A snow blower's travel speed comes from a spinning disc with a rubber wheel pressed against its flat face. The wheel slides across the face to change speed, and past the centre for reverse. Please design the disc.

Distances are from the flat face, toward the back.
- The rubber wheel is 130 mm across, and its tread is 8 mm wide. Its middle runs up to 56 mm from the centre, and never works closer than 17 mm. It presses with up to 310 N and also crosses the centre when shifted. With the clutch released, the disc stands 3 mm clear of it.
- A V-belt, 9.5 mm wide and 5.5 mm deep, drives the disc at 82 mm pitch radius. Its middle is 12 mm back.
- The disc turns at 1,141 rpm on two ball bearings, 15 × 35 × 11 mm, side by side on a fixed stub. An M8 bolt with a 5.3 mm head and a washer 20 × 2 mm holds their inner rings from the front.
- The plate that carries the stub starts 33 mm back.

3,000 a year. Keep it light, as it tilts with the clutch.

Belt pulley and friction disc can be one piece, which saves a joint and keeps the groove true to the face. I cast it in A356 aluminium for low weight, then turn the face, groove and bearing seat.

The disc is 168 mm across, set by the belt; the rubber wheel needs only 60 mm of radius. The rim is 21 mm deep to hold the groove, and behind the face the casting is hollowed to an 8 mm web.

At 56 mm out, 310 N tips the disc with 17 N·m, so the two bearings sit side by side in a 22 mm long seat. The seat is 34.98 mm, slightly tight on their outer rings. It ends at an 8 mm lip with a 23 mm hole. Washer and bolt head together take 7.3 mm, so they sit 0.7 mm below the face. With the clutch released, the rubber wheel crosses them 3.7 mm clear. Pressed on, it dips 0.9 mm into the hole even before the rubber gives, and rubs on the bolt head. The operating instructions must therefore say to release the drive clutch before shifting into or out of reverse. The hole's edge is at 11.5 mm radius, inside the 13 mm where the tread starts at its slowest. The hub ends 30 mm back, 3 mm short of the plate.

The model, in CadQuery:

```python
"""Drive disc."""

import math

import cadquery as cq

GROOVE_ANGLE = 19
GROOVE_DEPTH = 2
DRIVE_BELT = dict(x=129, z=280, small=26, large=82, w=9.5, h=5.5, top=2)  # 3L section
DISC_X = 117
DISC_R = 84
DISC_L = 30
DISC_LIP = 8


def groove(belt, r, z):
    """The corners (r, z) of a belt's groove in a pulley of pitch radius r."""
    depth = belt["h"] + GROOVE_DEPTH
    top, foot = belt["w"] / 2, belt["w"] / 2 - depth * math.tan(math.radians(GROOVE_ANGLE))
    return [
        (r + belt["top"], z - top),
        (r + belt["top"] - depth, z - foot),
        (r + belt["top"] - depth, z + foot),
        (r + belt["top"], z + top),
    ]


DISC_SEAT, DISC_RIM, DISC_WEB, DISC_HOLE = 34.98, 21, 8, 23  # two 6202 bearings
DISC_HOLLOW = [(DISC_R - 15, DISC_RIM), (DISC_R - 17, DISC_WEB), (27, DISC_WEB), (25, DISC_L)]
profile = [
    (DISC_HOLE / 2, 0),
    (DISC_R, 0),
    *groove(DRIVE_BELT, DRIVE_BELT["large"], DRIVE_BELT["x"] - DISC_X),
    (DISC_R, DISC_RIM),
    *DISC_HOLLOW,
    (DISC_SEAT / 2, DISC_L),
    (DISC_SEAT / 2, DISC_LIP),
    (DISC_HOLE / 2, DISC_LIP),
]

result = cq.Workplane("XZ").polyline(profile).close().revolve(360, (0, 0, 0), (0, 1, 0))
```
